- Holds two payload cables where they come over the edge of a drone's top cover and run down its side, so that no pull reaches their plugs.
- Datum: the top of a 10 mm boss on the cover, on the drone's right side, with an M3 threaded insert in its middle. x runs outboard, y aft, z up; on this side that is a left-handed set.
- The cover slopes down from the boss to x = 24.5, z = -6. The body's side is upright at x = 27 from z = -10 down.
- The cables are 5 mm thick, upright, at x = 34.5, y = 0.5 and 11.5. Thinner tails leave above.
- A separate jaw, 22 wide and 25 high, presses them inward from the plane x = 34.5. Its 2.2 mm thread-forming screw sits at y = 6, z = -10.
- A camera lies ahead of y = -9, and a plug aft of y = 18.
- Rain, sun, vibration; the cables are sometimes taken off by hand. 40 a year.

The clip has to reach from one boss, over a sloping shoulder, to cables that hang outside the body. I make it a single hooked strap, 22 mm wide, sintered in PA12: the hook needs no tool, and 40 a year would not carry one.

A flat pad 3.5 mm thick lies on the boss, with a 3.4 mm hole for an M3 thumb screw, so it comes off by hand. From there the strap thickens to almost 6 mm at the corner. The leg hangs 25 mm down and stands 1 mm clear of the body's side.

Two half-round grooves of 4.8 mm diameter run down its outer face. Closed by the jaw, they squeeze a 5 mm cable by 0.2 mm. The leg is 6.5 mm thick, which leaves 4.1 mm behind each groove and gives the jaw's screw its 1.7 mm pilot hole between them.

The model, in build123d:

```python
"""Cable clip. A strap over the top cover's edge that holds the two payload cables.

The brief's datum lies at (-38, -49, 126) here, and x runs inboard; y runs aft and z up, as in the brief.
"""

from build123d import *

PILOT = {2.2: 1.7, 2.9: 2.3}  # thread-forming screws in nylon
CLEAR = {2.2: 2.6, 2.5: 2.9, 2.9: 3.3, 3: 3.4, 4: 4.5, 5: 5.5}
SIDES = (1, -1)
CROWN_Z = 126
CLIP_Y, CLIP_KNOB = -43, (-38, -49)
CLIP_X, CLIP_W, CLIP_JAW, CLIP_FOOT, CLIP_SCREW_Z, CLIP_GRIP = -72.5, 22, 6.5, 101, 116, 4.8
CLIP_HOLES = [(CLIP_X, CLIP_Y + s * 5.5) for s in SIDES]
CUT = Mode.SUBTRACT


def boss(a, b, d, end_d=None, mode=Mode.ADD):
    axis = Vector(b) - Vector(a)
    plane = Plane(a, z_dir=axis)
    add(Solid.make_cone(d / 2, end_d / 2, axis.length, plane) if end_d else Solid.make_cylinder(d / 2, axis.length, plane), mode=mode)


def bore(a, b, d, end_d=None):
    boss(a, b, d, end_d, CUT)


def hole(z0, z1, d, end_d=None):
    bore((0, 0, z0), (0, 0, z1), d, end_d)


def prism(face, start, end, plane=Plane.XY, mode=Mode.ADD):
    add(Solid.extrude(plane.offset(start) * face, plane.z_dir * (end - start)), mode=mode)


def span(width, middle=0):
    return middle - width / 2, middle + width / 2


def outline(points, r=0):
    face = Face(Wire.make_polygon(points))
    return face.fillet_2d(r, face.vertices()) if r else face


x = CLIP_KNOB[0]
with BuildPart() as clip:
    prism(outline([(x + 8, CROWN_Z), (x + 8, CROWN_Z + 3.5), (x - 8, CROWN_Z + 3.5), (CLIP_X, CROWN_Z), (CLIP_X, CLIP_FOOT), (CLIP_X + CLIP_JAW, CLIP_FOOT),
                   (CLIP_X + CLIP_JAW, 121), (x - 6, CROWN_Z)]), *span(CLIP_W, -CLIP_Y), Plane.XZ)
    with Locations((*CLIP_KNOB, 0)):
        hole(CROWN_Z - 1, CROWN_Z + 4, CLEAR[3])
    with Locations(*CLIP_HOLES):
        hole(CLIP_FOOT, CROWN_Z + 4, CLIP_GRIP)
    bore((CLIP_X, CLIP_Y, CLIP_SCREW_Z), (CLIP_X + CLIP_JAW, CLIP_Y, CLIP_SCREW_Z), PILOT[2.2])

result = clip.part
```
